Joins a landing leg to a cross tube under a 30 kg spraying helicopter. Datum: the point where the two tubes' axes meet.

- Cross tube: level, 20 mm outside, 1.5 mm wall. It has a 4.2 mm hole from front to back, 10 mm outboard of the datum.
- Leg: 16 mm outside, 13 mm inside, cut square. It drops outward at 35.6° below level and starts 31 mm from the datum. Its slim outline should run on unbroken.
- Room on the cross tube: 20 mm inboard of the datum, 45 mm outboard.
- Load: up to 1,200 N along the leg in a hard landing. A tie at the foot takes most of the bending.
- Front, rear, left and right should share one part.
- Wet, muddy, crop chemicals. 800 a year.

The push comes straight up the leg, so the leg's square end should stand on a solid shoulder. Its wall section is 68 mm², and 1,200 / 68 = 18 MPa. A hollow spigot, 12.7 mm across and 28 mm long, goes up inside the leg. It leaves 0.3 mm on the diameter for epoxy, and nothing shows outside the tube.

The other end is a ring, 30 mm long and bored 20.15 mm, that slides over the cross tube. It is 26 mm across, with flats 24 mm apart where a bolt's head and nut seat. The cross bolt stops the ring from sliding or turning. The wall is about 1.9 mm at the flats. It is thinnest under the bore at the outer end, about 1.3 mm, where the sloping shoulder cuts into the ring.

I mill it from 6061: the ring from its end, then the spigot on an angle plate. The shape is symmetrical front to back, so one part serves all four corners.

The model, in CadQuery:

```python
"""Leg lug."""

import cadquery as cq

X = cq.Vector(1, 0, 0)
SIDES = (1, -1)  # upper, lower
LEAD_IN = 0.4  # chamfer at the mouth of a fit
GLUE_GAP = 0.3  # on the diameter of a tube in a printed socket or on a spigot, filled with epoxy
TUBE_PLAY = 0.15  # on the diameter of a drawn tube in a bored ring
CROSS_D = 20
CROSS_Z = 152
SKID_Y = 265
SKID_Z = 14
LEG_D, LEG_WALL, LEG_TOP_Y = 16, 1.5, 72
LEG_START = 31
LEG_SPIGOT = (LEG_D - 2 * LEG_WALL - GLUE_GAP, 28, 8)  # diameter, length, bore
LUG_D, LUG_W, LUG_L, LUG_BOLT = 26, 24, 30, 10
LEG = cq.Vector(0, SKID_Y - LEG_TOP_Y, SKID_Z - CROSS_Z)
LEG_WAY = LEG.normalized()


def turned(plane, points):
    """Revolves (radius, height) points about the plane's y axis."""
    return cq.Workplane(plane).polyline(points).close().revolve(360, (0, 0), (0, 1))


def spigot(body, shoulder, way, d, length, bore):
    """A hollow plug with a lead-in, which is bonded into a tube's end."""
    plane = cq.Plane(origin=shoulder, xDir=X, normal=X.cross(way))
    plug = turned(plane, [(0, 0), (d / 2, 0), (d / 2, length - LEAD_IN), (d / 2 - LEAD_IN, length), (0, length)])
    drill = turned(plane, [(0, length), (bore / 2, length), (bore / 2, 2), (0, 2 - 0.3 * bore)])
    return body.union(plug).cut(drill)


def make_leg_lug():
    """A ring on the cross tube, about the point where the leg's axis meets the tube's. Its spigot lies inside the leg."""
    r, shoulder = LUG_D / 2, LEG_WAY * LEG_START
    upper, lower = (shoulder + X.cross(LEG_WAY) * (side * LEG_D / 2) for side in SIDES)
    heel, brow = lower - LEG_WAY * ((lower.z + r) / LEG_WAY.z), upper.z - (LUG_L - upper.y) * LEG_WAY.y / LEG_WAY.z

    # ring and foot, blended where they meet
    foot = cq.Workplane("XZ").center(0, -LUG_D / 2).rect(LEG_D, LUG_D).extrude(-LUG_L)
    body = (
        cq.Workplane("XZ")
        .circle(r)
        .extrude(-LUG_L)
        .union(foot)
        .edges(cq.selectors.BoxSelector((-r, LUG_L / 3, -r + 0.5), (r, LUG_L * 2 / 3, -r / 2)))
        .fillet(6.5)
    )

    # side outline
    side = (
        cq.Workplane("YZ")
        .polyline([(0, r), (0, -r), (heel.y, -r), (lower.y, lower.z), (LUG_L, brow), (LUG_L, r)])
        .close()
        .extrude(LUG_W / 2, both=True)
        .edges("|X")
        .edges(cq.selectors.NearestToPointSelector((0, heel.y, -r)))
        .fillet(8)
    )
    body = spigot(body.intersect(side), shoulder, LEG_WAY, *LEG_SPIGOT)

    # seat of the cross tube, with a lead-in
    seat_r = (CROSS_D + TUBE_PLAY) / 2
    seat = turned("XY", [(0, 0), (seat_r + LEAD_IN, 0), (seat_r, LEAD_IN), (seat_r, LUG_L), (0, LUG_L)])
    bolt = cq.Workplane("YZ").center(LUG_BOLT, 0).circle(4.2 / 2).extrude(LUG_W, both=True)
    return body.cut(seat).cut(bolt)


result = make_leg_lug()
```
